Behind the oven of a benchtop gas chromatograph a duct carries air of up to 300 °C to the rear panel, and this part keeps the wiring off it; 1,500 are made a year. With x from the centre plane, y forward from the rear panel's inner face and z from the bench, the duct fills x -82 to -8 and z 159 to 224, with screw heads out to x -5.6; the fan motor reaches back to y 193 and down to z 238, and a cooling fan on the rear panel starts at x 40. The galvanised rear panel is the only support, and the wires bring just their own weight, through push-in mounts with 4.7 mm shanks that reach 5 mm in: three beside the duct at z 185, y 55, 110 and 160, and one above it at x -45, y 140.

Wires run both beside and above the duct, so the shield needs an upright side and a roof. One 1 mm sheet of galvanised steel gives both, laser cut and folded to an angle. The fold also stiffens its 180 mm reach from the rear panel, where it is held at one end only.

About 15 mm of air separates it from the duct on both faces. The mounts sit in 4.8 mm holes and their barbs come 4 mm through, which still leaves 11 mm.

The roof lies at z 240, higher than the motor's underside, so the shield has to stop behind the motor. Its front edge is at y 180, 13 mm clear.

Two 18 mm tabs lie flat on the rear panel for spot welds. They end 6 and 7 mm short of the corner between side and roof, so that the bends don't run into each other. The side tab ends at x 25, 15 mm from the cooling fan.

The part in FreeCAD (millimetres):

```python
"""Heat shield. Holds the wires off the hot exhaust duct.

Here y runs toward the rear, and the rear panel's inner face lies at y = DEEP; the brief's y is DEEP less this one.
"""

import math

import FreeCAD as App
import Part
from FreeCAD import Vector

X, Y, Z = Vector(1, 0, 0), Vector(0, 1, 0), Vector(0, 0, 1)
DEEP = 495
T = 1
VENT_X = 45
DUCT_X, DUCT_Z = (-VENT_X - 36, -VENT_X + 36), (159, 224)  # outside
SHIELD_X, SHIELD_Z = DUCT_X[1] + 17, DUCT_Z[1] + 16


def flange(corner, out, up, width, leg, t=T):
    """A right-angle bend of radius t and its leg. corner: the middle of the outer edge, as if it were sharp."""
    side = out.cross(up)
    start = corner - side * (width / 2)

    def at(x, y):
        return start + out * x + up * y

    s = math.sqrt(0.5)
    outer = Part.Arc(at(-2 * t, 0), at(-2 * t + 2 * t * s, 2 * t - 2 * t * s), at(0, 2 * t)).toShape()
    inner = Part.Arc(at(-t, 2 * t), at(-2 * t + t * s, 2 * t - t * s), at(-2 * t, t)).toShape()
    straight = Part.makePolygon([at(0, 2 * t), at(0, leg), at(-t, leg), at(-t, 2 * t)])
    end = Part.makeLine(at(-2 * t, t), at(-2 * t, 0))
    section = Part.Face(Part.Wire([outer, *straight.Edges, inner, end]))
    return section.extrude(side * width)


SHIELD_TIES = [*[(Vector(SHIELD_X, y, 185), X) for y in (335, 385, 440)], (Vector(-VENT_X, 355, SHIELD_Z), Z)]

front, low = 315, 165
part = Part.makeBox(T, DEEP - 2 - front, SHIELD_Z - 2 - low, Vector(SHIELD_X - T, front, low))
part = part.multiFuse([
    flange(Vector(SHIELD_X, (front + DEEP - 2) / 2, SHIELD_Z), Z, -X, DEEP - 2 - front, 78),
    flange(Vector(SHIELD_X - T, DEEP, low + 34), Y, X, 68, 18),
    flange(Vector(SHIELD_X - 42, DEEP, SHIELD_Z - T), Y, Z, 72, 18),
])
part = part.cut([Part.makeCylinder(4.8 / 2, T, point, -up) for point, up in SHIELD_TIES])

result = part.removeSplitter()
Part.show(result)
```
